The power cord of an underwater pump must come off for transport without opening the motor. This part holds cord, gland and plug together as one sealed set on the pump's cover.

Datum: the cover's flat top, on the plug's axis.
- Cover: a 96 mm round pad with a 32 mm hole for the plug, and four M6 threads on a 72 mm circle, at 45° and every 90°.
- Flat rubber gasket, 49 mm outside and 34 mm inside, 3 mm thick, to be squeezed to 2.5 mm.
- Plug: 30 mm across, ending 15 mm above the cover. Casting resin fills the room above it, round six bared cores.
- Gland: M25 × 1.5 with a 10 mm stud, for a 16 mm cord. It clamps the cord against pull.
- Under up to 7 m of fresh water; knocks from ropes and stones.
- 60 a year.

Height comes first: above the plug there must be room for resin and then the gland's stud. 66 mm gives 15 for the plug, 41 for resin and 10 for the stud.

It is turned from 6061-T6 bar, 92 mm across at the foot and 32 mm at the top. A cone sheds ropes better than a step would. Four bays are then milled down to a 10 mm foot, so the M6 screws are short and a key reaches them. What remains is a 36 mm tube and four ribs, 8 mm wide, which brace the gland against side knocks.

- **Underside:** a recess 50 mm wide and 2.5 mm deep takes the gasket. Metal meets metal outside it, which fixes the squeeze.
- **Bore:** 30 mm for the plug, then 23.5 mm up to the M25 thread. The step stops the plug, and resin fills the narrower part.

Water that creeps along a cut sheath then ends at the resin.

CAD program (build123d, mm):

```python
"""Gland cone. Cone, gland, cord and plug are one sealed set, which four screws free."""

import math
from build123d import *

UP, DOWN = (0, 0, 1), (0, 0, -1)
PITCH = {4: 0.7, 5: 0.8, 6: 1, 8: 1.25, 10: 1.5, 12: 1.75, 24: 3, 25: 1.5}
CLEARANCE = {5: 5.5, 6: 6.6, 8: 9, 10: 11, 12: 13.5}
SUNK_HEAD = {5: 11.2, 6: 13.44, 8: 17.92, 10: 22.4}
GASKET_GAP = 2.5


def polar(r, angle, z=0):
    return (r * math.cos(math.radians(angle)), r * math.sin(math.radians(angle)), z)


def circle_of(r, angles, z=0):
    return [polar(r, a, z) for a in angles]


def outline(points, plane=Plane.XY):
    """A sketch through (u, v) corners; a third number rounds that corner."""
    face = Face(Wire.make_polygon([p[:2] for p in points]))
    for u, v, radius in (p for p in points if len(p) == 3):
        face = face.fillet_2d(radius, [face.vertices().sort_by_distance((u, v, 0))[0]])
    return plane * face


def half_section(points):
    """The (radius, z) section of a round piece."""
    return outline(points, Plane.XZ)


def drilled(places, along, d, depth, **more):
    return [dict(at=tuple(p), along=tuple(along), d=d, depth=depth, **more) for p in places]


def clear(places, along, size, through, sunk=False):
    """Clearance holes for screws of that size."""
    return drilled(places, along, CLEARANCE[size], through + size / 2, **({"countersink": SUNK_HEAD[size]} if sunk else {}))


def drill(holes):
    """Cuts these holes into the piece that is being built."""
    cutters = []
    for hole in holes:
        r, depth = hole["d"] / 2, hole["depth"]
        point = 0 if hole.get("angle") == 180 else r * math.tan(math.radians(31))
        mouth = [(r, 0)]
        if "tap" in hole:
            mouth = [(hole["tap"] / 2, 0), (hole["tap"] / 2, hole["tap_depth"]), (r, hole["tap_depth"])]
        if "countersink" in hole:
            mouth = [(hole["countersink"] / 2, 0), (r, hole["countersink"] / 2 - r)]
        section = half_section([(0, -1), (mouth[0][0], -1), *mouth, (r, depth - point), (0, depth)])
        cutters.append(Plane(hole["at"], z_dir=hole["along"]) * Solid.revolve(section, 360, Axis.Z))
    add(cutters, mode=Mode.SUBTRACT)


CORNERS = [Rot(0, 0, a) for a in (0, 90, 180, 270)]
CONE_R = 46
CONE_SCREWS = circle_of(36, range(45, 405, 90))
CONE_H, CONE_SEAT, CONE_TOP_R = 66, 10, 16
CONE_SIDE = [(CONE_R - 1, 0), (CONE_R, 1), (CONE_R, 15), (CONE_TOP_R, CONE_H - 3), (CONE_TOP_R, CONE_H)]
CONE_RECESS = [(25, 0), (25, GASKET_GAP)]  # for the gasket; outside it metal bears on metal
GLAND_M = 25
GLAND_THREAD = drilled([(0, 0, CONE_H)], DOWN, GLAND_M - PITCH[GLAND_M], CONE_H + 8, tap=GLAND_M, tap_depth=14, pitch=PITCH[GLAND_M])  # M25 x 1.5, EN 60423
CONE_HOLES = clear([(x, y, CONE_SEAT) for x, y, _ in CONE_SCREWS], DOWN, 6, CONE_SEAT)
CONE_RIB, CONE_TUBE_R, CONE_FILLET = 8, 18, 8.5
PLUG_D, PLUG_TOP = 30, 15  # the cord's plug is potted into the cone
CONE_BORE = [(PLUG_D / 2 + 0.5, GASKET_GAP), (PLUG_D / 2, GASKET_GAP + 0.5), (PLUG_D / 2, PLUG_TOP)]


def cone_bay():
    """The room between two of the cone's ribs."""
    low, far = CONE_RIB / 2, 2 * CONE_R
    bay = (outline([(low, low), (far, low), (far, far), (low, far)]) - Face(Wire.make_circle(CONE_TUBE_R))).face()
    return Pos(0, 0, CONE_SEAT) * bay.fillet_2d(CONE_FILLET, bay.vertices().sort_by_distance((0, 0, 0))[:2])


with BuildPart() as piece:
    revolve(half_section([(0, PLUG_TOP), *CONE_BORE[::-1], *CONE_RECESS[::-1], *CONE_SIDE, (0, CONE_H)]), Axis.Z)
    extrude([turn * cone_bay() for turn in CORNERS], CONE_H, dir=UP, mode=Mode.SUBTRACT)
    drill(GLAND_THREAD + CONE_HOLES)

result = piece.part
```
